Under the head of a stage light hangs an electronics bay in two halves. Yours is the upper one, between a steel deck and the lower half. Datum: the deck's underside and the bay's front face.

- The head above is 146 mm wide. The lower half meets yours 36 mm down.
- Four M4 screws rise from the lower half into nuts in the deck, 60 mm each side of centre, 20 and 200 mm back.
- Nuts 6.3 mm across stand 1.5 mm below the deck, 57 mm out, 42 and 150 mm back.
- A power supply, 62 mm wide and 40 deep, hangs from the deck between 15 and 128 mm back. A fan in the lower half's floor, 39 mm back, blows 4.7 litres a second past it; that air must leave.
- A socket panel, 134 mm wide, closes the rear. Its outer face starts 236 mm back and leans forward 13 degrees going down.

The lamp may be set down on this bay: 100 N. Mains inside, IP20, air at 40 °C. 3,000 a year.

Mains parts inside call for a flame-retardant, insulating wall, so this is a PC-ABS V0 moulding with 2.5 mm walls. It opens toward the seam, and everything is drafted that way but the cut-outs through its top, which are straight and only 2.5 mm deep.

The top is a flange against the deck, cut out 104 mm wide so that the supply hangs through. Side notches clear the deck's nuts. The rear is left open on the 13 degree slope for the socket panel, and the side walls end 2.8 mm behind it.

Four hollow posts, 10 mm across, surround the M4 screws and take both their clamping force and the lamp's weight.

Air enters at the front, so it should leave toward the rear, past most of the supply. Seven slots a side, 20 mm high and up to 4.6 mm wide, give about 1,100 mm², and 4.7 litres a second passes at 4.3 m/s. They start at the seam, so the mould needs no slides. Fifteen outside ribs a side stand between and beside them. The front face is fluted.

The model, in CadQuery:

```python
"""Upper base: x across, y up, z back. The deck's underside is at y = -123, the bay's front face at z = 38."""

from math import cos, hypot, radians, sin, sqrt, tan
import cadquery as cq

wall, draft = 2.5, 1
flank_x = 73
deck_y = -123
frame_z = 38
base_h, base_rake = (36, 37), 13
base_back, seam_y = 277, deck_y - base_h[0]
fin_z, fin_pitch, fin_count, fin_out, fin_t = 74, 10.3, 15, 11.5, 3.4
flute_pitch = 17
base_screws = [(x, z) for x in (60, -60) for z in (58, 238)]
base_vents = range(7, fin_count - 1)
tab_x, tab_zs = 57, (80, 188)


def plan(y):
    """A level plane at height y, with sketch axes x and z; it faces down."""
    return cq.Workplane("XZ", origin=(0, y, 0))


def upright(points):
    """The given (x, z) points on the seam, facing up."""
    seam = cq.Plane(origin=(0, seam_y, 0), xDir=(1, 0, 0), normal=(0, 1, 0))
    return cq.Workplane(seam).pushPoints([(x, -z) for x, z in points])


def mirrored(half):
    return half + [(-x, y) for x, y in half[::-1] if x]


def base_outline(inset, drawn):
    """The fluted outline of the base, with every side drawn in for the draft."""
    x, z = flank_x - inset - drawn, frame_z + inset + drawn
    corner = 6 - 0.6 * inset - (2 - sqrt(2)) * drawn
    mouth = 5.5 + inset / 2 + drawn * (hypot(2.5, 3.5) - 2.5) / 3.5
    floor = mouth - 2.5
    half = [(floor, z + 3.5), (mouth, z)]
    for k in range(1, 4):
        mid = k * flute_pitch
        half += [(mid - mouth, z), (mid - floor, z + 3.5), (mid + floor, z + 3.5), (mid + mouth, z)]
    half += [(x - corner, z), (x, z + corner), (x, frame_z + 270)]
    return mirrored(half)


def base_body(height, inset=0.0):
    """Half of the base, widest at the seam."""
    return (
        plan(seam_y)
        .polyline(base_outline(inset, 0)).close()
        .workplane(offset=-height)
        .polyline(base_outline(inset, height * tan(radians(draft)))).close()
        .loft(ruled=True)
    )


def base_fins(height):
    profile = cq.Sketch().rect(fin_out + 2, fin_t).vertices().fillet(1.2)
    places = [(s * (flank_x + fin_out / 2 - 1), fin_z + k * fin_pitch) for s in (1, -1) for k in range(fin_count)]
    envelope = (
        cq.Workplane("XY")
        .polyline(mirrored([(flank_x + 14, seam_y), (flank_x + 14, seam_y + height - 13), (flank_x - 2, seam_y + height)]))
        .close()
        .extrude(300, both=True)
    )
    return upright(places).placeSketch(profile).extrude(height, taper=0.6).intersect(envelope)


def base_outlets():
    places = [(s * (flank_x - 1.5), fin_z + (k + 0.5) * fin_pitch) for k in base_vents for s in (1, -1)]
    return upright(places).rect(5, 4.6).extrude(20, taper=2)


rake = cq.Plane(
    origin=(0, deck_y, base_back),
    xDir=(1, 0, 0),
    normal=(0, -sin(radians(base_rake)), cos(radians(base_rake))),
)

base = (
    base_body(base_h[0])
    .cut(base_body(base_h[0] - wall, wall))
    .cut(cq.Workplane(rake).rect(400, 200).extrude(100))
    .union(base_fins(base_h[0]))
    .cut(base_outlets())
)

opening = (
    plan(deck_y)
    .polyline(mirrored([(52, 52), (52, 250), (70.2, 250), (70.2, 290)]))
    .close()
    .extrude(wall)
)
tabs = (
    plan(deck_y)
    .pushPoints([(0, z) for z in tab_zs])
    .rect(2 * tab_x + 9, 9)
    .extrude(wall)
    .edges("|Y")
    .fillet(2)
)
base = base.cut(opening).cut(tabs)

posts = plan(deck_y - 1).pushPoints(base_screws).circle(10 / 2).extrude(base_h[0] - 1, taper=0.7)
bores = upright(base_screws).circle(5.4 / 2).extrude(base_h[0], taper=0.5)
base = base.union(posts).cut(bores)

result = base
```
